Design the fixed part of the right wing half for a hand-thrown camera glider that lands on grass. Measure x aft from the nose and y from the centre. The root face stands upright at y 26, and its chord must match the pod from x 122.5 to 283.5; the half rises 4 degrees outward. It slides on along y. It houses two carbon strips, 1 x 3 mm, from x 166.2 at the root, a root fitting around them out to y 66, and a 2 mm peg at x 241. A servo of 20.4 x 8.5 x 18.5 mm lies flat with its axis at x 207.5 and its arm hanging at y 157; its lead runs to a connector at x 182. The aileron hinges at x 244.5 from y 80 to 379, 20 degrees each way. Lift reaches 6.6 N at y 205. With aileron, the half needs 0.05 m² and must end within 500 mm of the centre. We build 10,000 a year.

Foam, steam moulded, gives a light wing that survives grass. The chord shrinks from 161 mm along a rounded plan to a tip at 438 mm, for 0.055 m² with the aileron. The section is about 12.5 mm thick at the root with a nearly flat underside, and edges are kept 3 mm thick so that beads fill them.

Foam can't carry the root's 6.6 x 179 = 1,180 N mm alone. Slots put one strip flush with each skin, 9.4 mm between centres, so each carries about 126 N, or 42 MPa. Root pockets run straight along y although the wing rises, so that the half slides on.

The servo is deeper than the wing is below its chord plane, so a rim 3 to 4 mm wide runs round three sides of its pocket underneath. The lead lies in a groove 1.5 mm wide. The wall ahead of the aileron leans 6 degrees; with upright walls the surfaces would touch before 20 degrees up.

CAD program (CadQuery, mm):

```python
"""Right wing, built flat: y runs out along the half, z up from its chord plane. wing_place() gives its place on the pod, where it rises 4 degrees from a root 62.5 above the belly and the root face stands upright."""

import math
import cadquery as cq

SPAN = 877
PLAY = 0.1  # a side, where one moulding slides into another
GLUE = 0.05  # a side, in a glued seat
ROOT_Y, ROOT_Z, DIHEDRAL = 26, 62.5, 4
TIP_Y = ROOT_Y + (SPAN / 2 - ROOT_Y) / math.cos(math.radians(DIHEDRAL))
ROOT_LE, ROOT_TE = 122.5, 283.5
WING_PLAN = [  # y, leading edge, trailing edge
    (ROOT_Y - 3, ROOT_LE, ROOT_TE), (55, 122.8, 283.5), (90, 123.7, 283.3), (130, 125.8, 283), (170, 129.2, 282.4), (210, 133.7, 281.6),
    (250, 139.5, 280.3), (290, 147.2, 278.5), (330, 157.8, 276.2), (365, 169.5, 273.6), (392, 180.6, 271), (411, 189.8, 268.4),
    (423, 197.5, 266.2), (431, 205.6, 264.2), (436, 214.5, 262.5), (438.5, 222.5, 261.5), (TIP_Y, 229, 261)]
WING_FOIL = [  # per cent of the chord: station, upper side, lower side
    (1, 1.3, -0.95), (4, 2.65, -1.4), (10, 4.15, -1.5), (20, 5.6, -1.3), (30, 6.15, -1.1), (45, 5.9, -0.6), (60, 4.8, -0.1), (76, 3.1, 0.25), (88, 1.65, 0.25)]
EDGE_T, EDGE_ROUND, TIP_BLUNT = 3, 0.85, 0.9  # the edges of wing and tail are as thick as the beads need to fill them
SPAR_X, SPAR_SWEEP, SPAR_END, SPAR_T, SPAR_H = 166.2, 3, 329, 1, 3
AILERON_X, AILERON_Z, AILERON_Y = 244.5, -0.6, (80, 379)
HINGE_T = 0.05
HINGE_W = 10
HINGE_GAP, HINGE_VEE, SURFACE_GAP = 1.6, 6, 1.5  # the strip's free width, each wall's lean, the slit at a surface's end
HORN_Y = 155
LEAD_W, LEAD_TOP, LEAD_R = 1.5, 4.2, 15
LEAD_WAY = [(203, 132.6), (185, 131.6), (180, 57)]  # the servo lead's groove
PEG_X, PEG_T, PEG_Y, PEG_Z = 241, 2, (17, 31, 41), (-0.6, 0.6, 3.4)  # the rear peg sets the incidence
PRONG_X = (162.6, 171)
JOINER_Z = 67.3
EYE_D = 6.2
FITTING_END = 49.5
CLAMP_Y, CLAMP_L, CLAMP_W = (29.2, 45.5), 6.4, 3.2
BLADE_END, BLADE_SUNK = 66, 1  # the fitting holds each spar strip on 220 mm2 of epoxy: 0.6 MPa at full lift and 50 km/h
SCREW_X = 155.5
TONGUE_W = 7.2
TONGUE_T = 1.6
TONGUE_END = 38
TONGUE_Z = (JOINER_Z - PLAY - TONGUE_T, JOINER_Z - PLAY)
PITCH = 2.54
PLUG_T = 2.6
LINK_X = 182
LINK_W = 3 * PITCH + 0.2
LINK_SOCKET_L = 8.5
LINK_WALL = 1
LINK_WINDOW, LINK_WINDOW_Y = 7.5, 55
SLEEVE_W, SLEEVE_H = (size + 2 * GLUE + 2 * LINK_WALL for size in (LINK_W, PLUG_T))
MINI = dict(length=20.4, width=8.5, axis=5, ears=29, ear_t=1.2, down=14.3, up=4.2, spline=11)
ROD_BEND = 1.2
AILERON_SERVO_X = 207.5
AILERON_SERVO_Y = HORN_Y + ROD_BEND + 0.1 - MINI["spline"]
SERVO_RIM, SERVO_RIM_H = 4, 3.2
DRIVER_GROOVE = dict(end=176, width=4, z=(2.2, -1.8))  # leads a screwdriver to the screw of the servo's arm


def wing_place():
    return cq.Location((0, ROOT_Y, ROOT_Z)) * cq.Location((0, 0, 0), (1, 0, 0), DIHEDRAL) * cq.Location((0, -ROOT_Y, 0))


def about(middle, size):
    return middle - size / 2, middle + size / 2


def widened(span, by):
    return span[0] - by / 2, span[1] + by / 2


def block(x, y, z):
    """A box between two x, two y and two z."""
    return cq.Workplane("XY").box(x[1] - x[0], y[1] - y[0], z[1] - z[0], centered=False).translate((x[0], y[0], z[0]))


def eyes(y, d, web, z=JOINER_Z):
    """A round along y about each prong, and the web between them."""
    rounds = cq.Workplane("XZ", origin=(0, y[0], 0)).pushPoints([(x, z) for x in PRONG_X]).circle(d / 2).extrude(y[0] - y[1])
    return rounds.union(block(PRONG_X, y, about(z, web)))


def foil_section(upper, lower, place):
    """An aerofoil through (x, height) points that run from behind its nose to its trailing edge, which is rounded; lower begins at the nose."""
    tail, r = upper[-1]
    profile = [(tail - EDGE_ROUND * r, r), *upper[-2::-1], *lower[:-1], (tail - EDGE_ROUND * r, -r)]
    stations = [math.sqrt(max(x - lower[0][0], 0) / (profile[0][0] - lower[0][0])) for x, _ in profile]
    knots = [1 - s if k < len(upper) else 1 + s for k, s in enumerate(stations)]
    points = [place(*p) for p in profile]
    edge = cq.Edge.makeBezier([points[-1], *(place(tail + EDGE_ROUND * r / 3, h) for h in (-0.8 * r, 0.8 * r)), points[0]])
    return cq.Wire.assembleEdges([cq.Edge.makeSpline(points, parameters=knots), edge])


def wing_section(y, nose, tail):
    chord = tail - nose
    rows = [*WING_FOIL, (100, 0, 0)]
    blunt = TIP_BLUNT * (1 - chord / (ROOT_TE - ROOT_LE))
    extra = [EDGE_T / 2 * f / 100 + blunt * min(1, math.sqrt(f / 4)) * (1 - f / 100) for f, _, _ in rows]
    upper = [(nose + chord * f / 100, chord * up / 100 + more) for (f, up, _), more in zip(rows, extra)]
    lower = [(nose + chord * f / 100, chord * down / 100 - more) for (f, _, down), more in zip(rows, extra)]
    return foil_section(upper, [(nose, 0), *lower], lambda x, h: cq.Vector(x, y, h))


wing_skin = cq.Solid.makeLoft([wing_section(*row) for row in WING_PLAN])

# x runs out along the spar, y up.
sweep = math.radians(SPAR_SWEEP)
spar_plane = cq.Plane(origin=(SPAR_X, ROOT_Y, 0), xDir=(math.sin(sweep), math.cos(sweep), 0), normal=(math.cos(sweep), -math.sin(sweep), 0))


def skin_heights(u):
    """Where the skin's underside and top lie over a point of the spar's line."""
    p = spar_plane.toWorldCoords((u, 0, 0))
    line = cq.Edge.makeLine(cq.Vector(p.x, p.y, -50), cq.Vector(p.x, p.y, 50))
    heights = [v.Z for v in line.intersect(wing_skin).Vertices()]
    return min(heights), max(heights)


def servo_pocket(servo, clear=GLUE):
    """The room that a servo's case and ears take, in the servo's own frame, as (x, z) spans."""
    middle = servo["axis"] - servo["length"] / 2
    return [(about(middle, servo["length"] + 2 * clear), (-servo["down"] - clear, servo["up"] + clear)), (about(middle, servo["ears"] + 2 * clear), (-clear, servo["ear_t"] + clear))]


def spar_slot(upper):
    """The slot of a spar strip, which follows the skin."""
    width = SPAR_T + 2 * GLUE
    length = (SPAR_END - ROOT_Y) / math.cos(sweep)
    stations = [-2, length / 2, length]
    skin = [skin_heights(u)[upper] for u in stations]
    a, b = ([(u, z + (-d if upper else d)) for u, z in zip(stations, skin)] for d in (-3, SPAR_H))
    slot = cq.Workplane(spar_plane).workplane(offset=-width / 2).moveTo(*a[0])
    if upper:
        slot = slot.threePointArc(a[1], a[2]).lineTo(*b[2]).threePointArc(b[1], b[0])
    else:
        slot = slot.lineTo(*a[2]).lineTo(*b[2]).lineTo(*b[0])
    return slot.close().extrude(width)


def spar_blade(clear=0):
    """The rib of a root fitting that holds both spar strips: sunk in the foam, but for two pads that reach from skin to skin."""
    def edge(y, upper, depth):
        return y - ROOT_Y, skin_heights(y - ROOT_Y)[upper] + (-depth if upper else depth)

    sunk, flush = BLADE_SUNK - clear, -40 * clear
    inner, outer = (about(y, CLAMP_L + 20 * clear) for y in CLAMP_Y)
    steps = [(inner[0] - 1, flush), (inner[1], flush), (inner[1], sunk), (outer[0], sunk), (outer[0], flush), (outer[1], flush), (outer[1], sunk), (BLADE_END + 1, sunk)]
    points = [edge(y, False, depth) for y, depth in steps] + [edge(y, True, depth) for y, depth in steps[::-1]]
    return cq.Workplane(spar_plane).workplane(offset=-CLAMP_W / 2 - clear).polyline(points).close().extrude(CLAMP_W + 2 * clear)


def hinge_rebate(x, z, y):
    """The flat under a hinge line on which its strip is glued."""
    return block(about(x, HINGE_W + 2 * PLAY), y, (-10, z + HINGE_T / 2))


def behind_hinge(x, z, y, gap):
    """All behind one wall of the vee over a hinge: the front wall if gap is negative."""
    flare = math.copysign(15 * math.tan(math.radians(HINGE_VEE)), gap)
    points = [(x + gap / 2, z - 5), (x + gap / 2, z), (x + gap / 2 + flare, z + 15), (x + 60, z + 15), (x + 60, z - 5)]
    return cq.Workplane("XZ", origin=(0, y[0], 0)).polyline(points).close().extrude(y[0] - y[1])


def root_pockets():
    """The wing's root face and the pockets of its fittings, which run straight along y."""
    pockets = (
        block((100, 300), (10, ROOT_Y), (40, 90))
        .union(eyes((20, FITTING_END), EYE_D + 2 * GLUE, EYE_D - PLAY))
        .union(block((SCREW_X - TONGUE_W / 2 - GLUE, PRONG_X[0]), (20, TONGUE_END), widened(TONGUE_Z, 2 * GLUE)))
        .union(block((PRONG_X[1], LINK_X + SLEEVE_W / 2 + GLUE), (20, ROOT_Y + LINK_SOCKET_L), about(JOINER_Z, SLEEVE_H + 2 * GLUE)))
        .union(block(about(LINK_X, LINK_W + 4 * PLAY), (20, LINK_WINDOW_Y), about(JOINER_Z, PLUG_T + 4 * PLAY)))
        .union(block(about(PEG_X, PEG_T + 2 * GLUE), (20, PEG_Y[1]), (ROOT_Z - 5, ROOT_Z + PEG_Z[2])))
        .union(block(about(PEG_X, PEG_T + 2 * GLUE), (20, PEG_Y[2]), (ROOT_Z + PEG_Z[1] + 0.8, ROOT_Z + PEG_Z[2])))
    )
    return cq.Workplane(obj=pockets.val().moved(wing_place().inverse))


def aileron_servo_bay():
    """The plan of the servo's case, its ears and its arm's well."""
    case, ears = ([[AILERON_SERVO_X - v for v in x[::-1]], [AILERON_SERVO_Y + v for v in z]] for x, z in servo_pocket(MINI))
    return case, ears, (about(AILERON_SERVO_X + 1, MINI["width"] + 5), (AILERON_SERVO_Y + 3, HORN_Y + 4))


def lead_groove():
    start, corner, end = (cq.Vector(*p) for p in LEAD_WAY)
    back, on = (start - corner).normalized(), (end - corner).normalized()
    setback = LEAD_R / math.tan(back.getAngle(on) / 2)
    bend = [corner + way * setback for way in (back, on)]
    return (
        cq.Workplane("XY", origin=(0, 0, -6))
        .moveTo(start.x, start.y)
        .lineTo(bend[0].x, bend[0].y)
        .tangentArcPoint((bend[1].x, bend[1].y), relative=False)
        .lineTo(end.x, end.y)
        .offset2D(LEAD_W / 2)
        .extrude(6 + LEAD_TOP)
    )


def driver_groove_end(y, z):
    half = DRIVER_GROOVE["width"] / 2
    r = half - PLAY
    return (
        cq.Workplane("XZ", origin=(AILERON_SERVO_X, y, 0))
        .moveTo(-half, -6)
        .lineTo(half, -6)
        .lineTo(half, z - r)
        .tangentArcPoint((half - r, z), relative=False)
        .lineTo(r - half, z)
        .tangentArcPoint((-half, z - r), relative=False)
        .close()
        .val()
    )


def wing_underside_rooms():
    """The servo's bay, its lead's groove, the screwdriver's groove, and the window that reaches the lead's plug."""
    case, ears, well = (block(x, y, (-6, MINI["width"] / 2)) for x, y in aileron_servo_bay())
    deep, shallow = DRIVER_GROOVE["z"]
    driver_groove = cq.Solid.makeLoft([driver_groove_end(HORN_Y, deep), driver_groove_end(DRIVER_GROOVE["end"], shallow)])
    return (
        case.union(ears)
        .union(well)
        .union(lead_groove())
        .union(block(about(LINK_X, LINK_WINDOW), about(LINK_WINDOW_Y, LINK_WINDOW), (-6, LEAD_TOP)))
        .union(cq.Workplane(obj=driver_groove))
    )


def servo_rim():
    x, y = aileron_servo_bay()[0]
    x, y = (x[0] - SERVO_RIM, x[1] + SERVO_RIM), (y[0] - SERVO_RIM, y[1])
    plan = cq.Sketch().rect(x[1] - x[0], y[1] - y[0]).vertices().fillet(2.5)
    top = cq.Plane(origin=(sum(x) / 2, sum(y) / 2, 1), xDir=(1, 0, 0), normal=(0, 0, -1))
    return cq.Workplane(top).placeSketch(plan).extrude(1 + SERVO_RIM_H, taper=10)


def make_wing():
    return (
        cq.Workplane(obj=wing_skin)
        .union(servo_rim())
        .cut(wing_underside_rooms())
        .cut(root_pockets())
        .cut(spar_slot(True))
        .cut(spar_slot(False))
        .cut(spar_blade(GLUE))
        .cut(behind_hinge(AILERON_X, AILERON_Z, widened(AILERON_Y, SURFACE_GAP), -HINGE_GAP))
        .cut(hinge_rebate(AILERON_X, AILERON_Z, widened(AILERON_Y, SURFACE_GAP)))
    )


result = make_wing()
```
